- Job: join the two side walls of a driverless tugger where they meet at the middle of the nose, and hold the front screw of the nose cover.
- The walls are 3 mm steel and butt on the centreline. Above the scanner slot they form a band whose upper edge is 264 mm above the floor.
- Behind the band lies a steel deck; its top face is 214 mm above the floor.
- The cover's M5 screw comes from the front on the centreline, 257 mm above the floor, through a 5.5 mm hole in the seam. It reaches 8 mm behind the band's outer face.
- The cover comes off at every service, so the thread is used often.
- Indoors, painted with the chassis. 200 a year.

The seam needs backing, and the screw needs more thread than the wall can give: 3 mm of sheet holds fewer than four M5 turns. A plate of 4.76 mm S235 holds nearly six, and with the wall it uses almost all of the 8 mm that the screw reaches.

It is a plain laser-cut rectangle, welded behind the seam. At 40 mm wide it laps each wall by 20 mm. Its height of 50 mm fills the band from the deck to the upper edge, so it stands on the deck while it is welded.

The laser leaves the screw's hole out: it is drilled 4.2 mm and tapped M5 after welding, centred in the hole in the seam. That way thread and wall line up whatever the weld has pulled.

The part in OpenSCAD (millimetres):

```openscad
// Splice plate. Backs the seam of the two side walls and takes the nose cover's front screw.
//
// Drawn lying flat: y is the height above the floor, x = 0 the centreline, and z points forward to the walls.

$fn = 96;

SHEET = 3.04;
PLATE = 4.76;
WALL_TOP = 339;
SPLICE_W = 40;
SLOT_HIGH = 211;
LID_HEM = 324;
HEM_Z = 249;
HEM_SCREW_Z = 257;
ROOF_TOP = SLOT_HIGH + SHEET;
eps = 0.01;

module holes(points, d) {
    for (p = points)
        translate([p[0], p[1], -eps])
            cylinder(d = d, h = PLATE + 2 * eps);
}

difference() {
    translate([-SPLICE_W / 2, ROOF_TOP, 0])
        cube([SPLICE_W, HEM_Z + WALL_TOP - LID_HEM - ROOF_TOP, PLATE]);
    holes([[0, HEM_SCREW_Z]], 5);  // the M5 thread at its full diameter; drilled 4.2 and tapped after welding, not laser-cut
}
```
